Under the 1.5 mm steel floor of an outdoor panel, a 3 mm thick latch slides 22 mm on two of these parts, 20 mm apart, which guide it in its 5.2 mm wide slot, stop it at both ends and hold it up. Measured down from the floor's underside, the latch comes first, then at the front one two shims of 0.5 mm, and at the rear one a single shim and a wave washer that must be pressed to 0.7 mm; the shims have a 5.1 mm bore, the floor's holes are 3.6 mm, and a sheet's edge hangs 2 mm above the floor over the front hole. The door pulls the latch down with 150 N, 26 mm ahead of the front part, which is up to 345 N there if the latch bears on the floor at the rear one; it is exposed to spray, and 120,000 a year are wanted.

The latch must slide freely however hard the part is set, so a shoulder fixes the gap and only the tail is upset. This takes orbital riveting, with its low force: to press the set head flat at once needs some 600 MPa on 23.8 mm², or 14 kN, which is 730 MPa in the shoulder's 19.6 mm² and would swell it in the slot. Cold heading forms the lower head, the shoulder and a plain tail without waste at 120,000 a year, in soft C10C that upsets without cracking; zinc plating protects it.

- **Shoulder:** 5 mm thick, with 0.2 mm of play in the slot. Its length is 3 + 0.5 + 0.7 = 4.2 mm, which presses the rear wave washer to its height and leaves 0.2 mm at the front pair of shims. One part thus serves both places.
- **Tail:** 3.5 mm, so the shoulder has a step to seat against the floor. It is supplied 5 mm long: the set head takes 33.3 mm³ and the floor's hole 15.3 mm³, and 48.6 / 9.6 = 5 mm. It is the weakest section: 345 / 9.6 mm² = 36 MPa.
- **Set head:** 5.5 mm wide and only 1.4 high, which leaves 0.6 mm under the sheet's edge.
- **Lower head:** 9 mm wide, it supports the shims well beyond their bore.

The model, in CadQuery:

```python
"""Latch rivet, drawn as set; it is supplied with a plain tail, 5 long. z = 0 is the floor's underside, and z points up."""

import cadquery as cq

T = 1.5  # thickness of the steel floor
LATCH_T = 3
SHIM_T = 0.5
WAVE_ROOM = 0.7
SHOULDER_D, LATCH_SHOULDER, TAIL_D, RIVET_HEAD, SET_HEAD = 5, LATCH_T + SHIM_T + WAVE_ROOM, 3.5, (9, 1.5), (5.5, 1.4)

result = (
    cq.Workplane("XY")
    .circle(SHOULDER_D / 2)
    .extrude(-LATCH_SHOULDER)
    .faces(">Z")
    .workplane()
    .circle(TAIL_D / 2)
    .extrude(T)
    .faces("<Z")
    .workplane()
    .circle(RIVET_HEAD[0] / 2)
    .extrude(RIVET_HEAD[1])
    .faces(">Z")
    .workplane()
    .circle(SET_HEAD[0] / 2)
    .extrude(SET_HEAD[1])
)
```
